- A brake lever turns on this bearing under a robot's floor. One such piece enters the lever from above and an identical one from below; they meet at mid-height.
- The lever is aluminium, 30 mm thick, with a 10 mm bore.
- Above it, 2 mm away, is a steady plate with an M5 thread on the pivot's axis. The screw comes from below.
- The lever swings 22 degrees each time the brakes go on or off. It must never be pinched by the screw.
- Side load about 150 N, with short knocks of some 300 N.
- No lubrication on site; dust from the floor.
- 40 a year.

The screw must be tight while the lever stays free, so the bushes take the clamping and the lever runs on them. Each is 17 mm long: 15 to the lever's middle and 2 to the plate.

The neck is 9.95 mm in diameter, which leaves 0.05 mm in the bore. It is 15.2 mm long under the flange, so the pair gives the lever 0.4 mm of end float. A 16 mm flange, 1.8 mm thick, carries the lever's weight and keeps it off the plate. The bore is 5.5 mm for the M5 screw.

Brass C360 runs dry against aluminium at this load: 150 N over 10 × 30 mm is only 0.5 MPa. It also turns cleanly from bar in one chucking. A 0.5 mm chamfer leads the neck in.

The model, in CadQuery:

```python
"""Pivot bush. Two are clamped end to end, and the lever turns on them."""

import cadquery as cq

CLEAR = {3: 3.4, 4: 4.5, 5: 5.5, 6: 6.6, 8: 9}
BRAKE_SHEET = 3
LEVER_Z = (-35, -5)
PIVOT, PIVOT_FLANGE, PIVOT_PLAY, PIVOT_FLOAT = 10, 16, 0.05, 0.2
PIVOT_LENGTH = -BRAKE_SHEET - sum(LEVER_Z) / 2


def turned(points):
    """A half section (radius, z), to revolve about z."""
    return cq.Workplane("XZ").polyline(points).close()


BREAK = 0.5  # lead-in on the neck's end


def pivot_section():
    neck, under_flange = (PIVOT - PIVOT_PLAY) / 2, (LEVER_Z[1] - LEVER_Z[0]) / 2 + PIVOT_FLOAT
    return [(neck - BREAK, 0), (neck, BREAK), (neck, under_flange), (PIVOT_FLANGE / 2, under_flange), (PIVOT_FLANGE / 2, PIVOT_LENGTH)]


result = turned([(CLEAR[5] / 2, 0), *pivot_section(), (CLEAR[5] / 2, PIVOT_LENGTH)]).revolve(360, (0, 0, 0), (0, 1, 0))
```
